- Drives the rubber track of a slope mower.
- Track: 60 mm pitch, steel cords 6 mm outside its inner face. Each link has a pocket 28 mm long, 16 mm wide and 10 mm deep. Two rows of guide horns, set between the pockets, leave an 18 mm gap along the middle.
- One turn must move the track at least 500 mm. At the steady torque of 91 N m the pull must be at least 1 kN.
- Peak torque 182 N m, both ways, at up to 150 r/min.
- Hub: 48 mm spigot, with a 94 mm flange that has four M8 threads on a 74 mm circle.
- Runs in grit, mud and wet grass.
- Needed: 600 a year, replaceable without changing the hub.

Travel and pull together fix the tooth count. Eight teeth move only 480 mm a turn, and ten pull only 0.95 kN. Nine give 540 mm and 1.06 kN, at a pitch radius of 85.9 mm on the cords. The body's radius is 6 mm less, 79.9 mm, so the track's inner face lies on it.

A flat plate is enough, since the horns already steer the track. It is 12 mm thick, which leaves 2 mm on each side in the pocket and 3 mm between the horns. The teeth stand 9 mm high in 10 mm pockets and taper from about 20 mm at the root, with rounded tips and roots to ease them in and out.

If one tooth takes the peak of 2.1 kN at its tip, the root sees about 23 MPa. Wear decides, so the material is C45, laser-cut, with induction-hardened teeth. The bore is 48.3 mm, and four 9 mm holes take the hub's bolts. Four 20 mm holes lie outside them.

The model, in CadQuery:

```python
"""Sprocket."""

import math
import cadquery as cq

CLEAR = {3: 3.2, 4: 4.2, 5: 5.5, 6: 6.6, 8: 9, 10: 11, 12: 13}  # holes for screws and rivets
TRACK_PITCH = 60
CORD = 6
TEETH = 9
TOOTH_H = 9
SPROCKET_T = 12
SPROCKET_R = TEETH * TRACK_PITCH / math.tau - CORD
HUB_D = 48
HUB_PCD = 74


def ring_of(diameter, count=4, start=45):
    return [(diameter / 2 * math.cos(a), diameter / 2 * math.sin(a)) for a in (math.radians(start + 360 * k / count) for k in range(count))]


tip = SPROCKET_R + TOOTH_H
tooth = (
    cq.Workplane("XY")
    .polyline([(SPROCKET_R - 4, -12), (tip, -6), (tip, 6), (SPROCKET_R - 4, 12)])
    .close()
    .extrude(SPROCKET_T)
    .edges("|Z and >X")
    .fillet(4)
)

blank = cq.Workplane("XY").circle(SPROCKET_R).extrude(SPROCKET_T)
for k in range(TEETH):
    blank = blank.union(tooth.rotate((0, 0, 0), (0, 0, 1), 360 * k / TEETH))

# roots of the teeth
blank = (
    blank.edges("|Z")
    .filter(lambda e: math.hypot(e.Center().x, e.Center().y) < SPROCKET_R + 0.1)
    .fillet(2)
)

result = (
    blank.faces(">Z")
    .workplane(origin=(0, 0, 0))
    .hole(HUB_D + 0.3)
    .pushPoints(ring_of(HUB_PCD))
    .hole(CLEAR[8])
    .pushPoints(ring_of(110, start=0))
    .hole(20)
)
```
